One of a robot's wrist motors drives a toothed belt that lies beyond the end of the motor's shaft. A hollow shaft has to carry the pulley out there and keep the belt's pull off the motor. Distances are from the motor's mounting face.

- Motor shaft: 20 mm, with a 6 mm key, ending at 60 mm.
- Two 6907 bearings (35 bore, 10 wide) in a fixed housing, at 10 to 20 mm and 54 to 64 mm. A 10 mm hole in the housing's side, at 37 mm, lets a hexagon key in.
- Pulley: 30 teeth of 5 mm pitch, 30 mm bore, from 65 to 95 mm. It has no keyway. A collar on it, 39 mm across and 1 mm long, bears on the front bearing's inner ring.
- Torque: 28 N m at peak, both ways, at up to 3,000 rpm. Allow 2 kN of belt pull.
- The motor must draw out without disturbing the bearings.
- 300 a year.

The belt's pull acts 21 mm outside the front bearing, so the hollow shaft must be stiff with little wall. I turn it from 42CrMo4, broach the keyway and grind the seats.

The bore is 20.02 mm all along, so the motor's shaft slides in and out, and a keyway gives it torque only. An M6 set screw at 37 mm, between the bearings, stops it creeping.

A 39 mm collar, 4 mm long, stops the rear bearing. The 35 mm seat runs through both bearings. Then the shaft steps down to 30.04 mm, on which the pulley is pressed; a key there would have cut into what wall is left.

At that step the belt bends it with 2,000 × 16 = 32 N m. Less the keyway, which runs through it, the 30/20 mm section has about 1,900 mm³, so the stress is 17 MPa. Over the keyway only about 2 mm of wall remains, the thinnest place.

The model, in CadQuery:

```python
"""Pulley quill."""

import cadquery as cq

SLIDE = 0.02  # on the bore of a keyed hub, H7, which slides on and is locked by a screw
FIRM = 0.01  # on a ground shaft, k5, under a bearing or a hub
DRIVEN = 0.04  # on a pin or sleeve that is pressed into a reamed hole
KEY_W, KEY_DEPTH = 6, 2.8  # DIN 6885-1: width, depth in the hub
EDGE = 0.5

SHAFT = 20
SET_SCREW = 6  # ISO 4026, thread and length
HUB_OUTSIDE, SCREW_Z = 35, 37  # outside; place of the set screw
PULLEY_W = 30
FORE_REAR = -214
PLATE_T = 20
BELT4_X = -179
QUILL_FLANGE = (188, 10)
QUILL_SEAT = 30
QUILL_PULLEY_Z = BELT4_X - FORE_REAR + PLATE_T + QUILL_FLANGE[1]  # from the motor's face
QUILL_START = QUILL_FLANGE[1] - 4

# The collar, the seat of the bearings and the seat of the pulley
quill = (
    cq.Workplane("XY", origin=(0, 0, QUILL_START))
    .circle(39 / 2)
    .extrude(QUILL_FLANGE[1] - QUILL_START)
    .edges("%CIRCLE")
    .chamfer(EDGE)
    .faces(">Z")
    .workplane()
    .circle((35 + FIRM) / 2)
    .extrude(QUILL_PULLEY_Z - 1 - QUILL_FLANGE[1])
    .faces(">Z")
    .edges()
    .chamfer(EDGE)
    .faces(">Z")
    .workplane()
    .circle((QUILL_SEAT + DRIVEN) / 2)
    .extrude(PULLEY_W + 1)
    .faces(">Z")
    .edges()
    .chamfer(EDGE)
)

# The bore, chamfered at both ends
quill = (
    quill.faces(">Z")
    .workplane()
    .hole(SHAFT + SLIDE)
    .faces("<Z or >Z")
    .edges(cq.selectors.RadiusNthSelector(0))
    .chamfer(EDGE)
)

hub_keyway = cq.Workplane("XY").box(
    SHAFT / 2 + KEY_DEPTH, KEY_W, 400, centered=(False, True, True)
)

# The thread across the hub, a quarter turn from its keyway
hub_screw = (
    cq.Workplane("XZ", origin=(0, HUB_OUTSIDE / 2, SCREW_Z))
    .circle(SET_SCREW / 2)
    .extrude((HUB_OUTSIDE - SHAFT) / 2 + 3)
)

result = quill.cut(hub_keyway).cut(hub_screw)
```
